Cooling air leaves an alternator through an opening in each side of its housing, close to a fan. Each opening needs a guard.

- Datum: centre of the opening, on the housing's flat outer face.
- Opening: 181 wide, 556 high, corner radius 12. The flat face round it is 205 x 610.
- Four M6 threads, 12 deep, at ±85 across and ±293 up.
- Behind: a fan 640 across at 1,500 rpm, its tips 78 inside the face.
- No finger may reach the fan, ISO 13857.
- Free area at least 0.055 m².
- In front, on one side only: the engine's control cable, 11 thick, hangs loose across the lower half, about 30 off the face.
- It comes off whenever the coupling bolts behind it are serviced.
- 120 a year, indoors.

ISO 13857 lets slots up to 8 wide stand 20 before a moving part. The fan is 78 away, so slots of 7 are safe, and I can spend the rest on free area.

The guard is a flat sheet of 2 mm DC01, 205 x 610, cut by laser and painted. It has 180 slots of 7 x 49, in groups of three with bars of 2 between them. Strips of 4 between the groups and of 5 between the rows, with one of 21 at mid-height, stiffen the field. The free area is 180 x 7 x 49 = 0.062 m².

The slots end at ±85 and ±275.5, inside the housing's opening, so none is blind. Four holes of 6.6 take the M6 screws, and the guard comes off with nothing else undone. On the side with the control cable, the cable is held aside by hand while the guard is drawn off.

The model, in CadQuery:

```python
"""Outlet grille."""

import cadquery as cq

OUTLET_X0 = -235
OUTLET_X1 = -30
OUTLET_HALF_H = 305
GRILLE_SCREWS = [(x, z) for x in (-85, 85) for z in (-293, 293)]
GRILLE_OPENING, GRILLE_PITCH, GRILLE_FIRST_ROW = (25, 49), (29, 54), 35
GRILLE_SLOT_W = 7  # two thin bars split each opening: slots under 8 keep a finger 20 away, ISO 13857
SIDES = (-1, 1)

(w, h), (across, up) = GRILLE_OPENING, GRILLE_PITCH
openings = [((i - 2.5) * across, s * (GRILLE_FIRST_ROW + up * k)) for i in range(6) for k in range(5) for s in SIDES]

plate = (
    cq.Workplane("XZ")
    .rect(OUTLET_X1 - OUTLET_X0, 2 * OUTLET_HALF_H)
    .extrude(2)
    .edges("|Y")
    .fillet(5)
)
slots = (
    cq.Workplane("XZ")
    .pushPoints([(x + i * (w - GRILLE_SLOT_W) / 2, z) for x, z in openings for i in (-1, 0, 1)])
    .rect(GRILLE_SLOT_W, h)
    .extrude(2)
)
screw_holes = cq.Workplane("XZ").pushPoints(GRILLE_SCREWS).circle(6.6 / 2).extrude(2)

result = plate.cut(slots).cut(screw_holes)
```
